Under each end of an outdoor picnic table's top, a cross-member holds six slats together and joins the heads of two splayed legs. Taking the middle of the top's underside as datum, the slats accept 4 mm screws to a depth of 15 mm at 24, 103, 151, 212.9, 278 and 335 mm to each side, and the legs lie against the member's outer face with M8 bolts at 186.9 and 238.9 mm to each side, 48 mm down, each loaded with up to about 1.5 kN. The top is 750 mm wide, nothing may hang more than 70 mm below the slats at its edges, where thighs pass, and 6,000 are needed a year.

The bolts decide the depth. Lying 48 mm down, they need wood below them, so the cleat is a pine board on edge, 75 mm deep, 28 mm thick and 740 mm long. This leaves 27 mm from bolt centre to lower edge.

That depth breaks the 70 mm limit at the table's edges. The last 65 mm at each end is therefore only 40 mm deep, with a 28 mm corner radius, and a 25 degree slope leads to the full depth. The outer bolt still has about 21 mm to the slope.

Counterbores up to 35 mm deep put every screw head 40 mm below the slats, level with the underside of the tips. One 55 mm screw then fits all twelve places. The screw between each pair of bolts runs midway, with 17 mm of wood to either hole.

The board is crosscut, then routed and drilled from both edges and from the side.

The part in FreeCAD (millimetres):

```python
"""End cleat."""

from math import cos, radians, sqrt, tan
import FreeCAD as App
import Part
from FreeCAD import Vector

HEIGHT = 750
BOARD_T = 28  # seat slats and all frame timber
BOARD_W = 85  # legs and beams
BATTEN_W = 40  # bench arms, braces and the tips of the end cleats
CLEAT_W = 75  # end cleats, where the legs are bolted on
TOP_SLAT_W, TOP_SLAT_T = 115, 20
EASE = 3  # radius on all long edges
GAP = 12
TOP_PITCH = TOP_SLAT_W + GAP
TOP_Z = HEIGHT - TOP_SLAT_T  # underside of the top
CLEAT_L, CLEAT_R = 740, 28
CLEAT_TIP, CLEAT_TAPER = 65, 25  # length of an end cleat's tip, and the slope from there to its full depth
LEAN = 37  # legs, from upright
TOE_X = 780
LEG_GAP = 3  # under the slats, so that a leg cannot prise them up and its end grain dries
LEG_TOP = TOP_Z - LEG_GAP
CLEAT_Z = TOP_Z - CLEAT_W / 2
TOP_BOLT_Z = LEG_TOP - 45  # seven bolt diameters along the grain from the leg's end
BRACE_X = 1.5 * TOP_PITCH
BOLT_HOLE = 8.5
BOLT_PITCH = 52
SCREW_HEAD = 8
LONG_SCREW = 55
SCREW_HOLE = 4.5
COUNTERBORE_D = 8.5
COVER = 5  # wood beyond a screw's point
TOP_BITE = TOP_SLAT_T - COVER
CLEAT_SINK = CLEAT_W + TOP_BITE - LONG_SCREW
FROM_GAP, FROM_RIM = 18, 40  # from a slat's edge beside a gap, and from a rounded edge


def leg_x(z):
    """Middle of a leg at height z."""
    return TOE_X - BOARD_W / 2 / cos(radians(LEAN)) - z * tan(radians(LEAN))


def bolts_x(z):
    """The two bolts through a leg at height z."""
    return [leg_x(z) - BOLT_PITCH / 2, leg_x(z) + BOLT_PITCH / 2]


def mirrored(places):
    return [side * place for side in (1, -1) for place in places]


INNER_LINES = mirrored([TOP_SLAT_W / 2 - FROM_GAP])
BRACED_LINES = [FROM_GAP - TOP_SLAT_W / 2, leg_x(TOP_BOLT_Z) - BRACE_X]  # the outer one midway between a leg's bolts
EDGE_LINES = [FROM_GAP - TOP_SLAT_W / 2, TOP_SLAT_W / 2 - FROM_RIM]
TOP_SCREWS = mirrored([n * TOP_PITCH + line for n, lines in ((0.5, INNER_LINES), (1.5, BRACED_LINES), (2.5, EDGE_LINES)) for line in lines])
CLEAT_BOLTS = [(x, TOP_BOLT_Z - CLEAT_Z) for x in mirrored(bolts_x(TOP_BOLT_Z))]


def board(length, wide, high):
    """Planed stock along X, centred on the origin."""
    stock = Part.makeBox(length, wide, high, Vector(-length / 2, -wide / 2, -high / 2))
    return stock.makeFillet(EASE, [edge for edge in stock.Edges if edge.BoundBox.XLength > length / 2])


TIP_Z = CLEAT_W / 2 - BATTEN_W  # underside of the tips
SHOULDER_X = CLEAT_L / 2 - CLEAT_TIP
BOTTOM_X = SHOULDER_X - (CLEAT_W - BATTEN_W) / tan(radians(CLEAT_TAPER))


def side_point(x, z):
    return Vector(x, -BOARD_T, z)


def tip_arc(end):
    """Rounded lower corner of a tip, at the right (1) or left (-1) end."""
    x, z = CLEAT_L / 2 - CLEAT_R, TIP_Z + CLEAT_R
    return Part.Arc(
        side_point(end * (x + CLEAT_R), z),
        side_point(end * (x + CLEAT_R / sqrt(2)), z - CLEAT_R / sqrt(2)),
        side_point(end * x, TIP_Z),
    ).toShape()


upper = Part.makePolygon([
    side_point(-CLEAT_L / 2, TIP_Z + CLEAT_R),
    side_point(-CLEAT_L / 2, CLEAT_W / 2),
    side_point(CLEAT_L / 2, CLEAT_W / 2),
    side_point(CLEAT_L / 2, TIP_Z + CLEAT_R),
])
lower = Part.makePolygon([
    side_point(CLEAT_L / 2 - CLEAT_R, TIP_Z),
    side_point(SHOULDER_X, TIP_Z),
    side_point(BOTTOM_X, -CLEAT_W / 2),
    side_point(-BOTTOM_X, -CLEAT_W / 2),
    side_point(-SHOULDER_X, TIP_Z),
    side_point(-CLEAT_L / 2 + CLEAT_R, TIP_Z),
])
outline = Part.Wire(upper.Edges + [tip_arc(1)] + lower.Edges + [tip_arc(-1)])
side = Part.Face(outline).extrude(Vector(0, 2 * BOARD_T, 0))

holes = []
for x in TOP_SCREWS:
    seat = Vector(x, 0, CLEAT_SINK - CLEAT_W / 2)
    holes.append(Part.makeCylinder(COUNTERBORE_D / 2, CLEAT_SINK, Vector(x, 0, -CLEAT_W / 2)))
    holes.append(Part.makeCone(SCREW_HEAD / 2, 0, SCREW_HEAD / 2, seat))
    holes.append(Part.makeCylinder(SCREW_HOLE / 2, CLEAT_W, seat))
for x, z in CLEAT_BOLTS:  # for the leg tops
    holes.append(Part.makeCylinder(BOLT_HOLE / 2, 2 * BOARD_T, Vector(x, -BOARD_T, z), Vector(0, 1, 0)))

cleat = board(CLEAT_L, BOARD_T, CLEAT_W).common(side).cut(holes).removeSplitter()

result = cleat
Part.show(result)
```
